We need 3,000 pivots a year, two for each breaker mechanism, to join a trip latch to the pair of links that it restrains. The latch has two arms, each 4 mm thick and bored 8 mm, with 14.5 mm between them, and a 2.5 mm thick link with an 8 mm bore turns against the outside of each arm. A cam 12.5 mm wide runs midway between the arms and passes the bores when the latch has swung open; each link pulls with about 350 N while the breaker is closed, and the joint is greased and works 20,000 times indoors.

What decides the shape is the cam: it leaves (14.5 − 12.5)/2 = 1 mm beside each arm. A through pin would lie in its way, so each arm gets its own short stud, pressed in from between the arms.

- The head is 10 mm across and only 0.5 mm thick, which leaves 0.5 mm to the cam. It stops the stud from working outward.
- The seat is 8.03 mm over the arm's 4 mm, a press fit in the 8 mm bore.
- The journal is 7.95 mm, so the link turns freely. A circlip in a 7.6 mm groove holds the link with 0.25 mm of side play.
- The load acts 1.5 mm from the arm: 350 × 1.5/49 mm³ = 11 MPa in bending. The given bores set the diameter, not strength.

It is turned and grooved from 42CrMo4 bar in one piece, and blackened.

The part in FreeCAD (millimetres):

```python
"""Latch stud. It is pressed in from between the latch's arms."""

import FreeCAD as App
import Part
from FreeCAD import Vector

RUN = 0.05
TIGHT = 0.03
LINK_WIDE = 14
MAIN_THICK = 4
STAY_THICK = 2.5
SIDE_GAP = 0.25
MAIN_OUT = LINK_WIDE / 2 + SIDE_GAP + MAIN_THICK
STAY_OUT = MAIN_OUT + SIDE_GAP + STAY_THICK
LINK_SEAT = 8


def turn(d, start, end):
    return Part.makeCylinder(d / 2, end - start, Vector(0, 0, start))


def groove(d, wide, start):
    end = start + wide
    return turn(d + 8, start, end).cut(turn(d, start, end))


CIRCLIP = {8: (7.6, 0.8)}  # DIN 471: groove, thickness


def circlip_groove(d, face):
    return groove(CIRCLIP[d][0], CIRCLIP[d][1] + 0.1, face)


head, clip = MAIN_OUT - MAIN_THICK, STAY_OUT
top = clip + 1.8

pin = turn(LINK_SEAT - RUN, MAIN_OUT, top)
rim = [e for e in pin.Edges if e.BoundBox.ZMin > top - 0.01]
pin = pin.makeChamfer(0.1, rim)
pin = pin.cut(circlip_groove(LINK_SEAT, clip))

stud = turn(LINK_SEAT + 2, head - 0.5, head)
stud = stud.fuse(turn(LINK_SEAT + TIGHT, head, MAIN_OUT))
stud = stud.fuse(pin).removeSplitter()

result = stud
Part.show(result)
```
